Pinched by finger and thumb, two of these hold a stamp's sliding hood part way down.

- Datum: the button's axis, and the outermost line of the frame's leg behind it.
- Hood: its wall has a 7.2 mm hole. On the axis, the inner face is about 2.6 mm out from the datum and the outer face 4 mm; 5 mm to each side and 4 mm up, the inner face is about 2.2 mm out. A 0.9 mm wide upright rib runs inside the wall above the hole.
- Two ribs of the hood, 12.8 mm to each side and slanted 45 degrees, offer support about 0.3 mm inward of the datum.
- Leg: notches 2.6 to 9.5 mm to each side, 2.4 mm deep and 3.9 mm high. When locked, their roofs are 4.4 mm above the axis; each has a groove 0.35 mm high with a 45 degree flank. Their lower faces slope.
- A spring lifts the hood with 3.8 N a button at the upper notch and 5.5 N at the lower. The button must stay in under that lift, and come out by itself once it is relieved.
- 400,000 a year.

The button needs its own return spring, so it is moulded in acetal, which is springy and slides well. Two curved leaves, 1 mm thick, reach to the slanted ribs and push the button outwards. They narrow from 4 to 1.6 mm, which spreads the bending, and a 1 mm fillet eases their roots.

Fully in, the leaves push with an estimated 3 N. That has to stay below the 3.8 N with which the 45 degree claws hold at the upper notch, so samples must confirm it.

A 7 mm head fills the hole with 0.1 mm of play a side. A flange, 10.4 mm wide, stops it behind the wall; a 1.3 mm gap in it runs on the upright rib and keeps the button from turning. Two nubs, 1.1 mm long, carry the claws on top and a ramp below, which helps a sticking button out.

CAD program (CadQuery, mm):

```python
"""Lock button. Z points out of the hood and Y up; when locked, Z = 0 is at the leg's outermost line."""

from math import radians, sqrt, tan
import cadquery as cq

SIDES = (-1, 1)
WALL = 1.6
THROUGH = 120
SEAM = 0.1
BUTTON_D = 7
BUTTON_L = 3.6
BUTTON_DOME = 0.6
BUTTON_EDGE = 0.4
FLANGE_W, FLANGE_FOOT, FLANGE_T, FLANGE_GAP = 10.4, 1.2, 0.9, 1.3  # the gap runs on the hood's end rib
NUB_Y, NUB_W, NUB_L, NUB_H, NUB_TOP = 4.2, 2, 1.1, 2.3, 4.4
CLAW_NECK, CLAW_L, CLAW_H = 0.3, 0.35, 0.35  # a claw on each nub hooks into a groove in the notch's roof
RAMP_ANGLE = 55
LEAF_ROOT, LEAF_TIP = (1.8, -7.3), (12.8, 0)  # the leaves' middle line, across and up from the button's axis
LEAF_ROOT_W, LEAF_TIP_W, LEAF_T, LEAF_R = 4, 1.6, 1, 39  # their curve takes the tips 0.4 into their seats, as preload
LEAF_FILLET = 1  # between leaf and neck


def claw(length):
    """The claw of a nub, or the groove for it: points inward and up from the leg's face."""
    return [(0, 0), (CLAW_NECK, 0), (CLAW_NECK + CLAW_L, CLAW_H), (length - CLAW_H, CLAW_H), (length, 0)]


dome_r = ((BUTTON_D / 2) ** 2 + BUTTON_DOME**2) / (2 * BUTTON_DOME)
dome_mid = (BUTTON_D / 4, BUTTON_L + BUTTON_DOME - dome_r + sqrt(dome_r**2 - (BUTTON_D / 4) ** 2))
button = (
    cq.Workplane("XZ")
    .lineTo(BUTTON_D / 2, 0)
    .lineTo(BUTTON_D / 2, BUTTON_L)
    .threePointArc(dome_mid, (0, BUTTON_L + BUTTON_DOME))
    .close()
    .revolve(360, (0, 0, 0), (0, 1, 0))
    .faces("%CYLINDER")
    .edges(">Z")
    .fillet(BUTTON_EDGE)
)
flange = (
    cq.Workplane("XY")
    .pushPoints([(s * (FLANGE_W + FLANGE_GAP) / 4, (NUB_TOP + FLANGE_FOOT) / 2) for s in SIDES])
    .rect((FLANGE_W - FLANGE_GAP) / 2, NUB_TOP - FLANGE_FOOT)
    .extrude(FLANGE_T)
)

# Two curved leaves on a neck: they hold the button in the hood, and push it out
(x0, y0), (x1, y1) = LEAF_ROOT, LEAF_TIP
curve = (
    cq.Workplane("XZ")
    .center(0, SEAM - LEAF_R)
    .circle(LEAF_R + LEAF_T)
    .circle(LEAF_R)
    .extrude(THROUGH, both=True)
)
leaves = (
    cq.Workplane("XY", origin=(0, 0, -BUTTON_L))
    .polyline([(0, 0), (0, y0 - LEAF_ROOT_W / 2), (x0, y0 - LEAF_ROOT_W / 2), (x1, y1 - LEAF_TIP_W / 2),
               (x1, y1 + LEAF_TIP_W / 2), (x0, y0 + LEAF_ROOT_W / 2), (x0, 0)])
    .close()
    .extrude(2 * BUTTON_L)
    .edges("|Z")
    .edges(cq.selectors.NearestToPointSelector((x0, y0 + LEAF_ROOT_W / 2, 0)))
    .fillet(LEAF_FILLET)
    .mirror("YZ", union=True)
    .intersect(curve)
)

bore = (
    cq.Workplane("XY")
    .circle(BUTTON_D / 2 - WALL)
    .extrude(BUTTON_L + BUTTON_DOME - WALL, taper=2)
)
button = button.union(flange).union(leaves).cut(bore)

# Two nubs: a claw that holds against the leaves, and a ramp that lets go
for s in SIDES:
    nub = (
        cq.Workplane("YZ", origin=(s * NUB_Y - NUB_W / 2, 0, 0))
        .polyline([(NUB_TOP + y, -z) for z, y in claw(NUB_L)]
                  + [(NUB_TOP - NUB_H + NUB_L * tan(radians(RAMP_ANGLE)), -NUB_L), (NUB_TOP - NUB_H, 0)])
        .close()
        .extrude(NUB_W)
    )
    button = button.union(nub)

result = button
```
